A sensing film is glued to the floor of a channel 6.6 mm wide and 10.5 mm long, and a circuit board 9.5 mm long closes the channel from above. The part wanted here fills the space between them and keeps the film pressed on its bond while the glue sets and afterwards. From the film's plain surface to the board's underside there are 2.05 mm, and 1.8 mm over the film's raised conductor pads. Four soldered wire ends and a 0.4 mm tie cord stand slightly proud of the board's underside and must be covered. The assembly is worn on a finger in dry rooms, with some sweat. Sixty are used each year.

The pressure must be even over a surface with raised pads below and solder points above, so the piece has to be soft. I use double-sided adhesive foam, 3 mm thick. It is squeezed to 2.05 mm over the plain film, about a third, and to 1.8 mm over the pads, 40 percent, so it presses everywhere and closes round the solder.

At 6 mm wide it has 0.3 mm free at each side of the channel and still covers nearly all of the 6.35 mm film. At 9 mm long it ends 0.25 mm inside the board's front and rear edges. The corners are R1. A flat outline like this is laser cut from the sheet, and its adhesive holds it in place during assembly.

CAD program (build123d, mm):

```python
"""Board tape."""

from build123d import *

FINGER_BOARD_R = 1
TAPE_L, TAPE_W, TAPE_T = 9, 6, 3  # the board squeezes it by a third: it presses the sensor on its bond and covers the solder joints

with BuildPart() as part:
    with BuildSketch():
        RectangleRounded(TAPE_L, TAPE_W, FINGER_BOARD_R)
    extrude(amount=TAPE_T)

result = part.part
```
